This small slider marks a boundary on an upright rule beside a glass column. It is moved by a fingertip and must stay where it is left.

The datum is the edge that is read, on the rule's centre line and front face. The rule is 20 mm wide and 3 mm thick. Behind it is a gap 3 mm deep, with a 10 mm wide spacer in its middle. The ticks lie on the column's side, 3.5 to 9.5 mm from the centre line. The glass begins at 17.5 mm on that side, and a cabinet wall stands at 18 mm on the other.

Everything must lie above the edge that is read, because an opposite-handed pointer has to meet it there edge to edge. At the scale's top end a screw head leaves 11.2 mm of height. About 2 N of grip on each side feels right.

Expect fuel vapour and damp air. Four per tester, 800 a year.

One piece of 0.3 mm phosphor bronze is slider, spring and pointer together. It is laser cut, folded, tumbled and nickel plated. The bronze springs well and resists damp.

Two legs, 5 mm wide, reach round the rule and lean in by 15°. They touch only its rear edges, which spreads each by about 0.4 mm and draws the pointer flat onto the face. The legs start from shoulders that rise 3.4 mm in front of the rule. This lengthens the spring: short legs straight from the face would be far stiffer, and their grip would vary more with the rule's width. I estimate 2 N a side, still to be tested. It bends the shoulder to 2 × 6.3/(5 × 0.3²/6) = 168 MPa, well within hard bronze.

A finger crosses the ticks and ends at 16 mm, 1.5 mm short of the glass. Its straight lower edge is the one that is read, and nothing lies below it. The body is 11 mm high, with a tab at the top, 8 mm wide, that stands 6 mm forward for the fingertip.

CAD program (build123d, mm):

```python
"""Pointer. Spring clip with a finger tab; its legs lean in and press on the rule's rear edges. x = 0 lies on the rule's face, and z = 0 is the edge that is read."""

import math
from build123d import *

POINTER_H = 11
POINTER_T = 0.3
POINTER_W = 23
POINTER_LEG, POINTER_LEG_Z, POINTER_LEAN = 9, (4, 9), 15  # each leg is sprung 0.38, and presses with 2 N
POINTER_SEAT_W, POINTER_RISE = 9.5, 4  # the legs start from raised shoulders, which makes them long and soft
POINTER_TAB_W, POINTER_TAB_H, POINTER_FINGER = 8, 6, [(0, 0), (16, 0), (16, 0.8), (12, 2.5), (0, 2.5)]  # the finger ends beside the glass


def at_x(x):
    """Sketch plane with coordinates y, z; it faces +x."""
    return Plane.YZ.offset(x)


def at_y(y):
    """Sketch plane with coordinates x, z; it faces -y."""
    return Plane.XZ.offset(-y)


def at_z(z):
    """Sketch plane with coordinates x, y; it faces +z."""
    return Plane.XY.offset(z)


def outline(plane, points):
    area = sum(a[0] * b[1] - a[1] * b[0] for a, b in zip(points, points[1:] + points[:1]))
    with BuildSketch(plane) as sketch:
        Polygon(*(points if area > 0 else points[::-1]), align=None)
    return sketch.sketch


def folded(plane, points, t, least_radius=0.8):
    """Section of bent sheet. The points follow one face; the metal lies to their left."""
    path = [Vector(*p) for p in points]
    ways = [(b - a).normalized() for a, b in zip(path, path[1:])]
    lefts = [Vector(-w.Y, w.X) for w in ways]
    mitres = [lefts[0], *((a + b) / (1 + a.dot(b)) for a, b in zip(lefts, lefts[1:])), lefts[-1]]
    other = [p + m * t for p, m in zip(path, mitres)]
    radius = max(t, least_radius)
    with BuildSketch(plane) as sketch:
        Polygon(*[(p.X, p.Y) for p in path + other[::-1]], align=None)
        for k in range(1, len(path) - 1):
            outer, inner = (path[k], other[k]) if ways[k - 1].cross(ways[k]).Z > 0 else (other[k], path[k])
            for corner, r in ((inner, radius), (outer, radius + t)):
                fillet(sketch.vertices().sort_by_distance(corner)[0], r)
    return sketch.sketch


UP = (0, 0, 1)

t, y, (low, high) = POINTER_T, POINTER_W / 2, POINTER_LEG_Z
leg = [(0, POINTER_SEAT_W / 2), (-POINTER_RISE, y), (POINTER_LEG - POINTER_RISE, y - POINTER_LEG * math.tan(math.radians(POINTER_LEAN)))]
with BuildPart() as pointer:
    extrude(folded(at_z(low), [(u, -v) for u, v in leg[::-1]] + leg, t), high - low, dir=UP)
    extrude(folded(at_y(0), [(0, 0), (0, POINTER_H), (-POINTER_TAB_H, POINTER_H)], t), POINTER_TAB_W / 2, both=True)
    extrude(outline(at_x(-t), POINTER_FINGER), t)

result = pointer.part
```
